- The foot of a screw-in solenoid: it seals the solenoid into a valve block, carries its tube and can, and leads the magnetic flux to the plunger.
- Datum: the block's outer face, z away from the block.
- Below: an M20x1.5 port, threaded 13.5 mm deep, with an O-ring 17.3 x 2.2 in a counterbore at its mouth, 21.25 mm wide and 2.8 mm deep, whose edge is chamfered to 22.2 mm.
- On the axis: a plunger of 11.8 mm slides right through.
- Above: a tube, 15 mm outside and 12 mm inside, starts at z = 5.5 and must be joined pressure-tight.
- Round it: a steel can, 34 mm outside and 31 mm inside, starts at z = 5.5. The coil starts at z = 10.5.
- Oil at 200 bar inside.
- The finished solenoid is screwed in and out with a DIN 1810 hook spanner 34-36.
- Needed: 6,000 a year, two in each valve.

The flux has to cross from can to plunger here, so the material must be soft magnetic steel. S235 does that and brazes well. Every main surface is round, so it is turned from bar.

A 12.2 mm bore leaves the plunger 0.2 mm all round, which is also a small magnetic gap. The tube stands in a socket 15.05 mm wide and 5 mm deep. Brazed there, it has 236 mm² of joint against at most 3.5 kN, or 15 MPa.

The stud is 11 mm long, with a relief groove of 17.6 mm under the flange. That is the thinnest section: the port's pressure pulls it with about 7.1 kN, which gives 56 MPa on 126 mm².

The 34 mm flange matches the can, which presses onto a knurled seat above it. Two grooves, 5 mm wide, are milled into the flange for the hook spanner. They end 12.5 mm from the axis, outside the O-ring's chamfer.

The part in build123d (millimetres):

```python
"""Solenoid nose."""

from math import radians, tan
from build123d import *

CAN_D = 34
CAN_BORE = 31
NOSE_FLANGE = 5.5
COIL_Z = 10.5
HOOK_W, HOOK_AT = 5, 15  # two grooves in the flange take a DIN 1810 hook spanner 34-36
TUBE_D = 15
WAYS = {"+X": (1, 0, 0), "-X": (-1, 0, 0), "+Y": (0, 1, 0), "-Y": (0, -1, 0), "+Z": (0, 0, 1), "-Z": (0, 0, -1)}
POINT = tan(radians(20))
M20_STUD, M20_NECK = [(9, -11), (10, -10), (10, 0)], (-3, 0, 17.6)
NOSE_OUT = [*M20_STUD, (CAN_D / 2, 0), (CAN_D / 2, NOSE_FLANGE), (CAN_BORE / 2 + 0.03, NOSE_FLANGE),
            (CAN_BORE / 2 + 0.03, COIL_Z - 1), (CAN_BORE / 2 - 0.3, COIL_Z)]
NOSE_BORE = [("bore", TUBE_D + 0.05, COIL_Z - NOSE_FLANGE), ("drill", 12.2, 22)]


def turned(outline, grooves=()):
    """A solid of revolution about Z, closed to the axis at both ends of its outline."""
    with BuildPart() as piece:
        with BuildSketch(Plane.XZ):
            Polygon(*dict.fromkeys([(0, outline[0][1]), *outline, (0, outline[-1][1])]), align=None)
            for start, end, root in grooves:
                with Locations((root / 2, start)):
                    Rectangle(root, end - start, align=Align.MIN, mode=Mode.SUBTRACT)
        revolve(axis=Axis.Z)
    return piece.part


def on(face, at, out=0):
    """A place on a face, with z pointing out of it and, on upright faces, y up."""
    across = {"+X": "+Y", "-X": "-Y", "+Y": "-X"}.get(face, "+X")
    return Plane(at, WAYS[across], WAYS[face]).offset(out).location


def hole(steps):
    outline, depth = [], 0
    for (how, d, end, *more), (_, below, *_) in zip(steps, [*steps[1:], ("", 0)]):
        outline += [(d / 2, -depth), (d / 2, -end)]
        depth = end + (d - below) / 2 * (1 / tan(radians(more[0] / 2)) if how == "lead" else POINT * (how == "drill"))
    return turned([*outline, (0, -depth)][::-1])


def drill(holes):
    """Cuts stepped holes into the piece that is being built."""
    add([on(face, at) * hole(steps) for face, at, steps in holes], mode=Mode.SUBTRACT)


with BuildPart() as nose:
    add(turned(NOSE_OUT, [M20_NECK]))
    drill([("+Z", (0, 0, COIL_Z), NOSE_BORE)])
    with BuildSketch(), PolarLocations(CAN_D / 2, 2):
        SlotCenterToCenter(CAN_D - 2 * HOOK_AT, HOOK_W)
    extrude(amount=NOSE_FLANGE, mode=Mode.SUBTRACT)

result = nose.part
```
